The hollow drum in a robot's base needs a floor, on which a greased loop of cables weighing about 7 N slides to and fro whenever the robot turns; 300 a year are made. From the drum's axis and the shop floor, the plate bears upward on a ledge 6 mm high inside a 366 mm rebate and is held by M4 screws at radius 188 mm, at 40 and 68 degrees either side of the front and of the rear, each in a 26 mm round seat. The loop rests on the plate no further than 158 mm from the axis, water must be able to drain, and nothing may touch the shop floor.

The plate carries almost nothing, but cables rub on it for years. Paint would wear through, so I choose 5052 aluminium, hard anodised. At 2 mm it is stiff enough for 7 N. Laser cutting suits a flat outline in this number.

The disc is 364 mm across, 1 mm clear of the rebate all round. The screws lie outside that circle, so eight small ears reach out to them, each with a 7 mm radius round its hole. The underside is 4 mm above the shop floor, and the 2.2 mm button heads still leave 1.8 mm.

Four 8 mm drains sit at radius 170 mm. Their inner edges are at 166 mm, 8 mm beyond the line on which the loop rests at its widest, so no cable should catch on them.

CAD program (CadQuery, mm):

```python
"""Bottom plate. Shuts the drum, and is the tray on which the loop of cables slides.

Drawn from its underside at z = 0, which lies 4 mm above the shop floor; Z is the drum's axis and +X the front."""

import math
import cadquery as cq

BOTTOM_R = 182
BOTTOM_PLATE = 2
BOTTOM_DRAINS = 8
BOTTOM_SCREW_R, BOTTOM_ANGLES = 188, [turn + angle for turn in (0, 180) for angle in (-68, -40, 40, 68)]  # its screws, either side of the front and of the rear
BOTTOM_DRAIN_R, BOTTOM_DRAIN_ANGLES = 170, (-100, -80, 80, 100)  # its drains, out of the loop's way
METRIC = {3: (0.5, 3.4, 5.5, 2.5), 4: (0.7, 4.5, 7, 3), 5: (0.8, 5.5, 8.5, 4), 6: (1, 6.6, 10, 5), 8: (1.25, 9, 13, 6), 10: (1.5, 11, 16, 8), 12: (1.75, 13.5, 18, 10)}


def polar(radius, angle, about=(0, 0)):
    return about[0] + radius * math.cos(math.radians(angle)), about[1] + radius * math.sin(math.radians(angle))


BOTTOM_SCREWS = [polar(BOTTOM_SCREW_R, angle) for angle in BOTTOM_ANGLES]


def outline(circles):
    """Arcs and tangents, anticlockwise round circles (x, y, r); a negative r is a hollow of the outline."""
    following = circles[1:] + circles[:1]
    normals = [
        math.degrees(math.atan2(by - ay, bx - ax) - math.acos((ra - rb) / math.hypot(bx - ax, by - ay)))
        for (ax, ay, ra), (bx, by, rb) in zip(circles, following)
    ]
    x, y, r = circles[0]
    wire = cq.Workplane("XY").moveTo(*polar(r, normals[0], (x, y)))
    for (x, y, r), first, second in zip(following, normals, normals[1:] + normals[:1]):
        sweep = (second - first) % 360 if r > 0 else -((first - second) % 360)
        start, middle, end = (polar(r, first + f * sweep, (x, y)) for f in (0, 0.5, 1))
        wire = wire.lineTo(*start).threePointArc(middle, end)
    return wire.close()


BOTTOM_EDGE = [circle for a in BOTTOM_ANGLES for circle in ((0, 0, BOTTOM_R), (*polar(BOTTOM_R + 5.5, a - 4), -5), (*polar(BOTTOM_SCREW_R, a), 7), (*polar(BOTTOM_R + 5.5, a + 4), -5))]

result = (
    outline(BOTTOM_EDGE)
    .extrude(BOTTOM_PLATE)
    .pushPoints(BOTTOM_SCREWS)
    .circle(METRIC[4][1] / 2)
    .cutThruAll()
    .pushPoints([polar(BOTTOM_DRAIN_R, angle) for angle in BOTTOM_DRAIN_ANGLES])
    .circle(BOTTOM_DRAINS / 2)
    .cutThruAll()
)
```
